A competition robot carries its 5.75 kg battery upright on a flat aluminium pan, held down by a strap. Fences keep it from sliding when the robot is hit.

- Three a year, all alike: one at each 76 mm wide end of the battery and one on a long side.
- Measure from the battery's face. Leave 1 mm of play, so that it lifts out easily.
- The pan, 3 mm thick, has two 5.1 mm holes for each fence, 48 mm apart and 17 mm from that face.
- At least 30 mm of pan behind the face is free.
- In a 10 g hit the battery pushes with 560 N, spread over the height that the fence covers. The strap stops it from tipping.
- Students swap the battery by hand between matches.

The fence has to stand up from a flat floor and take a sideways push, which is what an angle does. I saw it from 50.8 x 25.4 x 3.2 mm 6061 angle: the tall leg faces the battery and the short one lies on the pan, pointing away from it, so nothing sits under the battery.

It is 76 mm long, the full width of the battery's end. The two 5.1 mm holes are 16 mm from the heel, which with 1 mm of play meets the pan's holes. The foot ends 26.4 mm from the battery, inside the free strip.

The push acts at mid-height, 25.4 mm up. Across the line of holes the foot has 65.8 mm of width left, so 560 × 25.4 / (65.8 × 3.175² / 6) = 129 MPa, against 240 for 6061. The holes are drilled in a jig, and the piece is tumbled so that its edges don't cut a hand or the battery's case.

The part in build123d (millimetres):

```python
"""Battery fence."""

from build123d import *

TUBE_W, TUBE_T, WALL = 50.8, 25.4, 3.175  # 2 x 1 x 1/8 inch angle: tall leg, short leg and wall
RIVET_HOLE = 5.1
FRAME = 711.2
FENCE_L, FENCE_RIVET = 76, (24, 16)
UP = (Align.CENTER, Align.CENTER, Align.MIN)


def holes(points, d, depth=None, plane=Plane.XY):
    """Holes square to a plane of the piece that is being built; through, if no depth is given."""
    with Locations(*[plane.location * Pos(*p) for p in points]):
        Hole(d / 2, depth or FRAME)


def block(size, at=(0, 0, 0), mode=Mode.ADD):
    with Locations(at):
        Box(*size, align=UP, mode=mode)


def angle_bar(length, flat, upright):
    """Angle along X with its heel on the axis: one leg toward +Y, one toward +Z."""
    block((length, flat, WALL), (0, flat / 2, 0))
    block((length, WALL, upright), (0, WALL / 2, 0))


with BuildPart() as fence:
    angle_bar(FENCE_L, TUBE_T, TUBE_W)
    holes([(s * FENCE_RIVET[0], FENCE_RIVET[1]) for s in (-1, 1)], RIVET_HOLE)

result = fence.part
```
